The door of our wash cabinet runs in two upright channels of 3 mm stainless. Each channel's web is 76 wide outside, flat over the middle 64, and slit 12 wide down its centre from the top end for 1,385 mm. An 8 mm arm on the door travels in the slit. Up there the web is really two loose strips, and a bump on the open door can force them apart with 250 N.

Design what holds the strips together at the top. The arm has an 8 mm plate on its top, which joins it to the lifting cylinder; the two come up to 51 mm below the channel's end, so stay above that. The door is lowered into the channels from above at assembly, and comes out the same way for transport. Holes in the web can go wherever you like. It's indoors, with steam about; 80 a year.

The door enters from above, so the slit's end must open again. A bolted plate does that, where a welded bridge would shut the door in.

The plate is 64 × 40 × 4 mm, laser-cut from stainless 304 because of the steam. At 64 wide it covers just the flat of the web and stays off the bends. Set flush with the channel's top, its 40 mm height ends 11 mm above the highest point of the arm and its plate.

Two 6.6 mm holes for M6 stand 20 mm either side of the middle, near the centre of each strip's flat. The 250 N passes from one screw to the other through (40 − 6.6) × 4 = 134 mm², which is 2 MPa. The door presses on the channel's flange, though, about 12 mm behind the web's outer face and so 14 mm from the middle of the plate's thickness. At worst that bends the plate with 250 × 14 = 3,500 N mm, which over (40 − 6.6) × 4² / 6 = 89 mm³ adds 39 MPa. The 41 MPa together is a fifth of the 210 MPa at which 304 yields, so 4 mm is chosen for stiffness. The corners are rounded to 4 mm for the hands that fit it.

The part in build123d (millimetres):

```python
"""Guide cap, drawn lying flat: x runs across the web, y along the channel, and the origin lies on the web's outer face, 20 below the channel's top."""

from build123d import *

X, Y, Z = Vector(1, 0, 0), Vector(0, 1, 0), Vector(0, 0, 1)
CUT = Mode.SUBTRACT
GUIDE_CAP_HOLES = (-20, 20)


def place(at, z=Z, x=None):
    """The location at a point, with its z axis, and its x axis if given, along these ways."""
    return Plane(at, x_dir=x or (Y if abs(z.X) > 0.999 else None if z.X else X), z_dir=z).location


def both(half):
    return (-half, half)


def block(x, y, z, mode=Mode.ADD):
    """A box over a span of each axis."""
    with Locations((sum(x) / 2, sum(y) / 2, sum(z) / 2)):
        Box(*(abs(b - a) for a, b in (x, y, z)), mode=mode)


def holes(d, spots, way=Z, reach=70):
    """Holes that reach so far to each side of their spots."""
    with Locations(*[place(spot, way) for spot in spots]):
        Cylinder(d / 2, 2 * reach, mode=CUT)


with BuildPart() as cap:
    block(both(32), both(20), (0, 4))
    fillet(cap.edges().filter_by(Axis.Z), 4)
    holes(6.6, [(x, 0) for x in GUIDE_CAP_HOLES])

result = cap.part
```
